After a power cut, trained staff free a centrifuge's lid by turning the lock's worm with a long hexagon key. The key goes in through the left side wall, past loose wires, and has to find a socket it can't be seen to reach. This part leads it there.
- Inner end: a collar on the gear motor, 8.3 mm bore and 6 mm deep. The collar's bottom is 127 mm from the wall's outer face.
- Outer end: an open rubber grommet in the wall that grips a diameter of 8 mm. Its flange stands 1.5 mm proud of the wall.
- Key: 4 mm across flats, shank 150 mm. It enters a socket 4 mm deep at the collar's bottom and makes about 15 turns.
- The wires must not touch the key.
- The wall is wiped with water or 70% ethanol.
- 600 are needed a year.

A plain tube from wall to worm does all that is asked: it guides the key and keeps the wires off it. Stock tube of 8 mm suits both ends. It slips into the 8.3 mm collar, and the rubber grommet grips it and takes up small errors between wall and motor.

The length is 127 + 1.5 = 128.5 mm, from the collar's bottom to the face of the grommet's flange, so the tube doesn't stand out beyond it.

With a 1 mm wall the bore is 6 mm. The key measures 4 / cos 30° = 4.6 mm over its corners, so it turns freely but can stray only 0.7 mm from the middle, close enough to find the socket. It goes in 128.5 + 4 = 132.5 mm, and 17.5 mm of the shank stays outside.

Stainless 304 needs no coating, which the key would scrape off inside, and it stands the cleaning fluids. The tube is sawn square and tumbled, so no burr catches the key.

CAD program (FreeCAD, mm):

```python
"""Release tube. Leads the key from the side wall to the worm's socket, clear of the wires."""

import FreeCAD as App
import Part
from FreeCAD import Vector

LEFT = -202
CRANK_X = -60
RELEASE_X = CRANK_X - 15
RELEASE_D = 8
RELEASE_WALL = 1
RELEASE_L = RELEASE_X - LEFT + 1.5

tube = Part.makeCylinder(RELEASE_D / 2, RELEASE_L)
bore = Part.makeCylinder(RELEASE_D / 2 - RELEASE_WALL, RELEASE_L)

result = tube.cut(bore)
Part.show(result)
```
